Mains cables enter a power cabinet through a box on its roof. The box's front and back panels screw off for access to the cable lugs. Behind each panel we need a seat for its foam seal.

- Space: between two upright posts, 352 mm apart, and from the roof sheet up to the box's top frame, 484 mm higher. The part is welded to all four.
- Panel: flat, and seated on the posts' outer faces.
- Foam: a ring of 350 x 482 mm outside, 14 mm wide and 12 mm thick. It must be squeezed to 8 mm, where it pushes back with up to 20 kPa.
- Access: leave the opening as large as the seal allows, since a fitter works through it with spanners.

The box is hosed down and must keep out conducting dust, IP65. Two per cabinet come to 120 a year.

The seal needs a flat, unbroken ring set back from the panel. I cut that ring in one piece from 3 mm S235, 352 x 484 mm outside, so there are no joints under the foam. It is welded in with its face 8 mm behind the posts' outer faces. The weld runs unbroken along all four edges, on the ring's back, so that no water gets round the foam and no bead lifts it. The panel then stops on the posts, and the foam is always squeezed by a third, however hard the screws are tightened.

The ring is 20 mm wide. The foam takes 14 mm and starts 1 mm from the edge, which leaves 5 mm inside for it to spread and for placing it by hand. The opening is still 312 x 444 mm, with 10 mm corners.

Three millimetres is stiff enough. The foam pushes with 0.02 × 14 = 0.28 N on each millimetre of length, about 8 mm from the weld, and that bends the plate to only 1.5 MPa. It is powder coated with the body.

CAD program (OpenSCAD, mm):

```openscad
// Box front land: the seat for the foam seal.
// Drawn lying flat about its middle: x across, y up, and the foam's face on z = 0.

$fn = 96;

SKIN = 3;
RIM_W = 20;
BOX = [410, 340, 492];
BOX_T = 4;
BOX_POST = 25;
BOX_FRAME_T = 8;
CAGE = [BOX[0] - 2 * BOX_T, BOX[1] - 2 * BOX_T];
BOX_POST_L = BOX[2] - BOX_FRAME_T;
FRONT_LAND = [CAGE[0] - 2 * BOX_POST, BOX_POST_L];
CUT_R = 10;
eps = 0.01;

function grown(size, by) = [size[0] + 2 * by, size[1] + 2 * by];

// A rectangle with corners of radius r.
module rounded_rectangle(size, r) {
    offset(r = r)
        square(grown(size, -r), center = true);
}

difference() {
    translate([0, 0, -SKIN])
        linear_extrude(height = SKIN)
            square(FRONT_LAND, center = true);
    translate([0, 0, -SKIN - eps])
        linear_extrude(height = SKIN + 2 * eps)
            rounded_rectangle(grown(FRONT_LAND, -RIM_W), CUT_R);
}
```
